- Job: lead 900 l/min of clean water from the suction pipe round an impeller to the discharge, and carry the 56 kg pump. 4,000 a year.
- Datum: shaft axis; z = 0 at the discharge axis, plus toward the motor; y up.
- Pipes, EN 1092-2 PN10/16: DN65 at z = -100, DN50 at y = 180.
- Plinth at y = -160, M12 anchors at x ±106, z ±35.
- Impeller: 152 across, outlet z -5 to 7, eye ring 81.7 across from z -33 to -18; turns anticlockwise seen from the suction.
- Cover: spigot 223.97 across, z 32 to 50, O-ring at z 42; in front of the spigot it tapers to 158 across at z = 15; rim 242 across lands at z = 50 and must be levered off in service.
- Six M10 screws at radius 127, at 0, 47, 133, 180, 236 and 304 degrees from +x toward +y, reach 15 past z = 50.
- Two G1/4 plugs, 12 long, with 16 mm sealing rings, for filling and draining.
- 10 bar, 15 on test; outdoors.

A closed, curved water passage with flanges and feet in one piece points to cast iron, sand cast round a core. The core stands in three openings: suction, discharge and the cover's bore.

The spiral starts 12 x 24 and grows to 37 across, then a bent cone widens it to the 50 outlet. The water is set off-centre in its skin, so the outer wall of the spiral is 11 or more.

The cover's bore is 224, for 0.03 of play, and the eye's bore 82, for 0.3 on the ring's diameter, or 0.15 all round. Both are turned in one chucking with the joint face, so the impeller runs centred. Screw bosses are threaded 17.5 deep for the 15 that enters.

Two notches, 20 wide and 4 deep, reach 5 under the cover's rim for a bar. The feet are 13.5 thick with slots of 14, open at the ends, and ribbed legs carry them. The drain port lies level at the bottom of the volute; the filling port stands on the neck, higher than the impeller's top.

The part in CadQuery (millimetres):

```python
"""Casing."""

import math
import cadquery as cq

AXIS_H = 160
DRAFT = 1.2
INLET_RIM, INLET_FACE, INLET_PCD, INLET_BORE = 185, 122, 145, 65
OUTLET_RIM, OUTLET_FACE, OUTLET_PCD, OUTLET_BORE = 165, 102, 125, 50
INLET_Z, OUTLET_Y, FLANGE_T, RAISED, FLANGE_HOLE, OUTLET_FLAT = -100, 180, 20, 3, 19, 77
INLET_BACK, OUTLET_BACK = INLET_Z + FLANGE_T, OUTLET_Y - FLANGE_T
INLET_NECK, INLET_BLEND = 88, 12  # the neck flares into the suction flange, as far as the washers of its bolts
OUTLET_HUB, OUTLET_HUB_X = [(0, 145), (28, 145), (41, OUTLET_BACK - 2.5, 10), (47, OUTLET_BACK), (0, OUTLET_BACK)], -3.5
WALL, DRUM_R, CASING_Z = 8, 123, 50
COVER_BORE, COVER_BORE_Z, EYE_BORE, EYE_BORE_Z = 224, 30, 82, -35
BODY = [(0, INLET_Z), (INLET_FACE / 2, INLET_Z), (INLET_FACE / 2, INLET_Z + RAISED), (INLET_RIM / 2, INLET_Z + RAISED),
        (INLET_RIM / 2, INLET_BACK, 2), (INLET_NECK / 2, INLET_BACK, INLET_BLEND), (48, -52, 30), (50, -35, 10), (98, -18), (DRUM_R + 1, 0), (DRUM_R, CASING_Z), (0, CASING_Z)]
SHOULDER = [(97, -20), (97, 6), (DRUM_R + 17, 29), (DRUM_R + 17, -20)]  # where the volute is smaller than the drum
CHAMBER = [(0, INLET_Z), (INLET_BORE / 2, INLET_Z), (INLET_BORE / 2, -85), (37, -42), (38, -21.5), (86, -9.5, 7), (86, 16, 8), (99, 28), (109, 28.5), (109.5, CASING_Z), (0, CASING_Z)]
RELIEF, RELIEF_FROM, RELIEF_DROP = [(76, -10), (100, -7), (106, 2), (108, 32), (76, 32)], 121, 10.5
TONGUE = [(0, -24), (17, -24), (21, -15), (15, -5, 6), (20, 4), (14, 14), (0, 14)]
SPIRAL = [(-30, 92.5, 6, 12, 14), (0, 94.5, 7.5, 12.5, 12), (30, 96, 9, 13, 10), (60, 97.5, 10.5, 13.5, 7.5), (90, 99, 12, 14.5, 5), (120, 100.5, 13.5, 15, 3.5),
          (150, 102.5, 15, 15.5, 3), (180, 104.5, 16, 16.5, 3), (202, 106, 16.5, 17, 3), (225, 107.5, 17.5, 17.5, 3), (248, 109, 18, 18, 3), (270, 110, 18.5, 18.5, 3)]
NECK = [(-106.5, 32, 16, 18.5, 19.5, 3), (-92, 62, 36, 18.5, 20.5, 2.5), (-68, 89, 48, 19, 21.5, 1), (-43, 112, 48, 20.5, 22.5, 0), (-21, 134, 39, 22.5, 23.5, 0),
        (-6, 155, 22, 24, 24.5, 0), (0, 172, 0, 24.5, 24.5, 0)]
SET_BACK = 3  # the most that the passage lies behind the outlet's axis
PRY_R, PRY_W, PRY_DEPTH = 116, 20, 4  # a notch at top and bottom lets a bar lever out the cover, together with the motor's bracket behind it
BOLT_R, BOLT_ANGLES, BOSS_R, BOLT_TAP = 127, (0, 47, 133, 180, 236, 304), 11, (10, 1.5, 17.5, 21)
FOOT_IN, FOOT_OUT, FOOT_L, FOOT_T = 83, 133, 100, 13.5
SLOT_SPAN, SLOT_PITCH, SLOT_W = 212, 70, 14  # EN 733 feet, for M12
LEG_TOP, LEG_T, WEB_T = (104, -50), 9, 7
LEG_SIDE = [(-150, 27), (-128, 17), (-50, 10)]  # Y, half length
STRUT = [(FOOT_IN + 4, -155), (FOOT_IN + 4, -147.5), (8, -116.5), (8, -124.5)]
STRUT_PLAN = [(FOOT_IN + 4, 46), (37, 18), (8, 12)]  # X, half length
PLUG_D = 13.16
PLUG_DRILL = 11.8
PLUG_SEAT = 20
FILL_X, FILL_Y, FILL_BOSS_R, DRAIN_Y, DRAIN_Z = -97, 106, 15, -113, -26
FILL_TAP, DRAIN_TAP = (13, 34), (14, 20)  # thread depth, drill depth
ARROW, ARROW_HEIGHT = [(30, 75), (-9, 86), (-7, 73)], 2
GUSSET = [(38, -83), (47, -83), (56, -47), (73, -25), (73, -15), (38, -15)]  # Y, Z
NECK_WEB = [(-30, 100), (22, 100), (12, 113, 8), (12, 135), (-30, 135)]
GAUGE_Y, GAUGE_X = 151, -48.5
ORIGIN, X_AXIS, Y_AXIS, Z_AXIS = (0, 0, 0), (1, 0, 0), (0, 1, 0), (0, 0, 1)


def polar(radius, degrees):
    return radius * math.cos(math.radians(degrees)), radius * math.sin(math.radians(degrees))


BOLTS = [polar(BOLT_R, a) for a in BOLT_ANGLES]


def outline(points):
    """A polygon; a third number rounds its corner."""
    corners = [p[:2] for p in points]
    flat = cq.Sketch().polygon(corners + corners[:1])
    for u, v, *blend in points:
        if blend:
            flat = flat.reset().vertices(cq.selectors.NearestToPointSelector((u, v, 0))).fillet(blend[0])
    return flat.reset()


def turned(profile, arc=360):
    return cq.Workplane("XZ").placeSketch(outline(profile)).revolve(arc, (0, 0, 0), (0, 1, 0))


def tapped(size, pitch, thread, drill):
    """The room of a blind tapped hole, from z = 0 down."""
    core = (size - pitch) / 2
    return turned([(0, 0), (size / 2, 0), (size / 2, -thread), (core, -thread), (core, -drill), (0, -drill - 0.36 * core)])


def both_sides(rows):
    """The closed outline of (place, half width) rows."""
    return [(u, -v) for u, v in rows] + [(u, v) for u, v in reversed(rows)]


def volute(outside):
    """The spiral and its diffuser, their skin or their water: two lofts that meet at the bottom."""
    rows = [(polar(r, 90 - a), polar(1, -a), *sizes) for a, r, *sizes in SPIRAL] + [((x, y), polar(1, 90 - lean), *sizes) for x, y, lean, *sizes in NECK]
    sections = []
    for at, way, h, w, off in rows:
        plane = cq.Workplane(cq.Plane(origin=(*at, 0), xDir=(0, 0, 1), normal=(*way, 0)))
        if outside:
            oval = plane.ellipse(w + WALL, h + WALL)
        else:
            oval = plane.center(min(off, SET_BACK), off).ellipse(w, h)
        sections.append(oval.val())
    bottom = [a for a, *_ in SPIRAL].index(180)
    return cq.Workplane("XY").newObject([cq.Solid.makeLoft(sections[:bottom + 1]), cq.Solid.makeLoft(sections[bottom:])])


def drawn(section, reach, taper, trim=None, seen="XZ"):
    """A wall drafted both ways from the casing's parting, trimmed to an outline on the plane seen."""
    wall = cq.Workplane("XY").placeSketch(outline(section)).extrude(reach, taper=taper).mirror("XY", union=True)
    if trim:
        wall = wall.intersect(cq.Workplane(seen).workplane(offset=-200).placeSketch(outline(trim)).extrude(400))
    return wall


def foot_plan():
    """With an open slot for an anchor bolt at each end."""
    half, x, r = FOOT_L / 2, SLOT_SPAN / 2, SLOT_W / 2
    root = SLOT_PITCH / 2 - r
    end = [(FOOT_OUT - 3.5, half, 4), (x + r + 0.5, half, 1), (x + r, root, r - 0.1), (x - r, root, r - 0.1), (x - r - 0.5, half, 1), (FOOT_IN + 1.5, half, 4)]
    return [(FOOT_OUT, 0), *end, (FOOT_IN, 0), *[(u, -v, blend) for u, v, blend in reversed(end)]]


def casing_leg():
    top = FOOT_T - AXIS_H
    foot = drawn([(FOOT_IN - 5, -AXIS_H - 5), (FOOT_OUT + 5, -AXIS_H - 5), (FOOT_OUT + 5, top), (FOOT_IN - 5, top)], FOOT_L / 2 + 1, DRAFT, foot_plan())
    below = cq.Workplane("XZ", origin=(0, -AXIS_H, 0)).rect(400, 200).extrude(20)
    return (
        foot.cut(below)
        .union(drawn([(FOOT_OUT - 0.3, top - 3), LEG_TOP, (LEG_TOP[0] - LEG_T, LEG_TOP[1]), (FOOT_OUT - LEG_T, top - 3)], 28, 3, both_sides(LEG_SIDE), "YZ"))
        .union(drawn(STRUT, 47, DRAFT, both_sides(STRUT_PLAN)))
        .union(drawn([(12, -122), (FOOT_IN, top - 3), (FOOT_OUT - 5, top - 3), (LEG_TOP[0] - 3, LEG_TOP[1] - 4), (60, -85)], WEB_T / 2, 0))
    )


def bolt_bosses(angles):
    plan = outline([(102, -BOSS_R - 4), (BOLT_R + BOSS_R, 1 - BOSS_R, BOSS_R - 1.5), (BOLT_R + BOSS_R, BOSS_R - 1, BOSS_R - 1.5), (102, BOSS_R + 4)])
    boss = cq.Workplane("XY").placeSketch(plan).extrude(CASING_Z, taper=DRAFT)
    return cq.Workplane("XY").newObject([boss.rotate(ORIGIN, Z_AXIS, angle).val() for angle in angles])


def outlet_flange(top):
    # Its back is drafted from the parting
    rim = OUTLET_RIM / 2 + 1
    side = outline([(OUTLET_BACK, -rim), (top, -rim), (top, rim), (OUTLET_BACK, rim), (OUTLET_BACK - 1.6, 0)])
    # a flat on the filling port's side
    flat = outline([(-rim, -rim), (1.8 - OUTLET_FLAT, -rim), (-OUTLET_FLAT, 0), (1.8 - OUTLET_FLAT, rim), (-rim, rim)])
    return (
        cq.Workplane("YZ", origin=(-rim, 0, 0)).placeSketch(side).extrude(2 * rim)
        .intersect(cq.Workplane("ZX").circle(OUTLET_RIM / 2).extrude(2 * top))
        .cut(cq.Workplane("XZ").placeSketch(flat).extrude(-2 * top))
    )


def casing_outside():
    fill_end = FILL_X - FILL_BOSS_R
    body = turned(BODY).union(bolt_bosses(BOLT_ANGLES[1:2])).cut(turned(SHOULDER, BOLT_ANGLES[2]))

    # arrow for the direction of rotation
    arrow = cq.Workplane("XY").placeSketch(outline(ARROW)).extrude(-30)
    body = body.union(arrow.intersect(turned(BODY).translate((0, 0, -ARROW_HEIGHT))))

    # gusset on the inlet neck
    body = body.union(cq.Workplane("YZ", origin=(-3, 0, 0)).placeSketch(outline(GUSSET)).extrude(6))

    # drain boss
    drain_boss = outline([(-11, DRAIN_Y - 11, 6), (11, DRAIN_Y - 11, 6), (12, DRAIN_Y + 22, 3), (-12, DRAIN_Y + 22, 3)])
    body = body.union(cq.Workplane("XY", origin=(0, 0, DRAIN_Z)).placeSketch(drain_boss).extrude(20, taper=-5))

    # blind gauge boss
    body = body.union(cq.Workplane("YZ", origin=(GAUGE_X, 0, 0)).moveTo(GAUGE_Y, 0).circle(4).extrude(12, taper=-10))

    body = (
        body.union(outlet_flange(OUTLET_Y - RAISED))
        .union(cq.Workplane("ZX", origin=(0, OUTLET_Y - RAISED, 0)).circle(OUTLET_FACE / 2).extrude(RAISED))
        .union(turned(OUTLET_HUB).rotate(ORIGIN, X_AXIS, -90).translate((OUTLET_HUB_X, 0, 0)))
    )

    fill_boss = drawn([(fill_end - 1, 45), (-50, 80), (-50, FILL_Y + 2), (fill_end - 1, FILL_Y + 2)], FILL_BOSS_R + 1, 2,
                      [(-51, -FILL_BOSS_R), (-51, FILL_BOSS_R), (fill_end, FILL_BOSS_R, FILL_BOSS_R - 1), (fill_end, -FILL_BOSS_R, FILL_BOSS_R - 1)])
    leg = casing_leg()
    body = (
        body.union(bolt_bosses(BOLT_ANGLES[:1] + BOLT_ANGLES[2:]))
        .union(fill_boss)
        .union(drawn(NECK_WEB, 6, 3))
        .union(leg)
        .union(leg.mirror("YZ"))
        .union(volute(outside=True))
    )

    notches = (
        cq.Workplane("XY", origin=(0, 0, CASING_Z - PRY_DEPTH))
        .pushPoints([(0, PRY_R + PRY_W / 2), (0, -PRY_R - PRY_W / 2)])
        .placeSketch(cq.Sketch().rect(PRY_W, PRY_W).vertices().fillet(3).reset())
        .extrude(PRY_DEPTH, taper=-5)
    )
    return body.cut(notches)


def casing_room():
    relief = turned(RELIEF, 270 - RELIEF_FROM).rotate(ORIGIN, Z_AXIS, RELIEF_FROM)
    tongue = turned(TONGUE).rotate(ORIGIN, Y_AXIS, 117).translate((96, 0, 8.5)).rotate(ORIGIN, Z_AXIS, RELIEF_FROM)
    lower = turned([(r - RELIEF_DROP - 1, z) for r, z in RELIEF], 190).rotate(ORIGIN, Z_AXIS, 260).translate((0, -RELIEF_DROP, 0))
    return turned(CHAMBER).union(volute(outside=False).add(relief).add(tongue)).union(lower)


def plug_port(depths):
    seat = cq.Workplane("XY").circle(PLUG_SEAT / 2).extrude(4)
    return seat.union(tapped(PLUG_D, PLUG_D - PLUG_DRILL, *depths))


def casing_cuts():
    """Seats, holes and ports."""
    bore, eye, mouth = COVER_BORE / 2, EYE_BORE / 2, CHAMBER[4][1]
    cuts = turned([(0, EYE_BORE_Z), (eye, EYE_BORE_Z), (eye, mouth - 1), (eye + 1.5, mouth + 1.5), (eye + 1.5, COVER_BORE_Z), (bore, COVER_BORE_Z), (bore, CASING_Z - 3), (bore + 1, CASING_Z), (0, CASING_Z)])
    bolt_hole = tapped(*BOLT_TAP)
    for x, y in BOLTS:
        cuts = cuts.union(bolt_hole.translate((x, y, CASING_Z)))
    inlet_holes = cq.Workplane("XY", origin=(0, 0, INLET_Z)).polarArray(INLET_PCD / 2, 45, 360, 4).circle(FLANGE_HOLE / 2).extrude(FLANGE_T + 2)
    outlet_start = NECK[-1][1] - 3
    outlet_bore = cq.Workplane("ZX", origin=(0, outlet_start, 0)).circle(OUTLET_BORE / 2).extrude(OUTLET_Y - outlet_start)
    outlet_holes = cq.Workplane("ZX", origin=(0, OUTLET_BACK - 4, 0)).polarArray(OUTLET_PCD / 2, 45, 360, 4).circle(FLANGE_HOLE / 2).extrude(FLANGE_T + 4)
    return (
        cuts.union(inlet_holes)
        .union(outlet_bore)
        .union(outlet_holes)
        .union(plug_port(FILL_TAP).rotate(ORIGIN, X_AXIS, -90).translate((FILL_X, FILL_Y, 0)))
        .union(plug_port(DRAIN_TAP).rotate(ORIGIN, X_AXIS, 180).translate((0, DRAIN_Y, DRAIN_Z)))
    )


result = casing_outside().cut(casing_room()).cut(casing_cuts())
```
